Three of these carry a folding wooden display easel, so 60,000 are needed a year, and one piece must serve all three places. Each is joined to an upper stick by a single 4.83 mm carriage bolt, 840 mm from the floor end, and must not turn about it. On the two front legs it lies ahead of the upper stick, in a flute of 10 mm radius, 12 mm wide and 2 mm deep; there the bolt's head, 11.5 mm across and 2.6 mm high, with a neck 4.83 mm square and 2.8 mm long, is on this piece's front. On the rear leg it lies behind an upper stick whose back is rounded to 10 mm radius with a 7 mm flat; there the bolt's washer, 15 mm across, and its wing nut are on this piece's back. The easel's ledge rests on the front pair's top ends, 50 mm above the bolt, with a 4.6 kg board on it. The carton allows 1 m of length.

Since the same stick nests in a flute in front and receives a round back behind, it needs both shapes: a 10 mm radius back with a 7 mm flat, and a matching flute 12 mm wide and 2 mm deep. Either way the joint locks by shape and one bolt is enough.

I run it in oak on a moulder, 18 x 19 mm, which suits 60,000 plain sticks, and crosscut to 890 mm: 840 mm below the bolt and 50 mm above it for the ledge to rest on. The hole is located from the foot, so that the legs come out equally long.

A 13.5 mm spot face, 2.3 mm deep, goes just below the flute's floor, so the head gets a full flat seat. Below it a 4.9 mm square socket, 3.2 mm deep, holds the neck while the nut is turned. On the rear leg both are hidden in the joint and unused.

The part in CadQuery (millimetres):

```python
"""Lower leg. It hangs down from the origin at its top end to the foot at z = -890, flute toward -y."""

from math import sqrt
import cadquery as cq

STICK_L = 890
STICK_W = 18
STICK_D = 19
NEST_R = 10  # radius of flute and back
FLUTE_W = 12
CROWN_W = 7  # flat along the back, for the bolt's washer on the rear leg
EASE_R = 1
OVERLAP = 100  # of a splice; its bolt is in the middle
HOLE_D = 5  # for a carriage bolt's shank
SOCKET, SOCKET_DEPTH = 4.9, 3.2  # punched square for its neck, which bears on all four flats
SEAT_D, SEAT_DEPTH = 13.5, 2.3  # spot face in the flute for a bolt's head
FLUTE_DEPTH = NEST_R - sqrt(NEST_R**2 - FLUTE_W**2 / 4)
BACK_Y = STICK_D / 2 - sqrt(NEST_R**2 - CROWN_W**2 / 4)  # centre of the back's arc
LOWER_HOLE = OVERLAP / 2  # from the top of a stick


def stick_section():
    side_y = BACK_Y + sqrt(NEST_R**2 - STICK_W**2 / 4)  # where the back's arc meets the sides
    mid_x = (STICK_W + CROWN_W) / 4  # a point along the back's arc
    mid_y = BACK_Y + sqrt(NEST_R**2 - mid_x**2)
    return (
        cq.Workplane("XY")
        .moveTo(FLUTE_W / 2, -STICK_D / 2)
        .lineTo(STICK_W / 2 - EASE_R, -STICK_D / 2)
        .tangentArcPoint((EASE_R, EASE_R))
        .lineTo(STICK_W / 2, side_y)
        .threePointArc((mid_x, mid_y), (CROWN_W / 2, STICK_D / 2))
        .lineTo(-CROWN_W / 2, STICK_D / 2)
        .threePointArc((-mid_x, mid_y), (-STICK_W / 2, side_y))
        .lineTo(-STICK_W / 2, -STICK_D / 2 + EASE_R)
        .tangentArcPoint((EASE_R, -EASE_R))
        .lineTo(-FLUTE_W / 2, -STICK_D / 2)
        .threePointArc((0, FLUTE_DEPTH - STICK_D / 2), (FLUTE_W / 2, -STICK_D / 2))
        .close()
    )


hole_at = LOWER_HOLE
bolt_plane = cq.Workplane("XZ", origin=(0, -STICK_D / 2, -hole_at))

result = (
    stick_section()
    .extrude(-STICK_L)
    .copyWorkplane(bolt_plane)
    .cboreHole(HOLE_D, SEAT_D, SEAT_DEPTH)
    .copyWorkplane(bolt_plane)
    .rect(SOCKET, SOCKET)
    .cutBlind(-(SEAT_DEPTH + SOCKET_DEPTH))
)
```
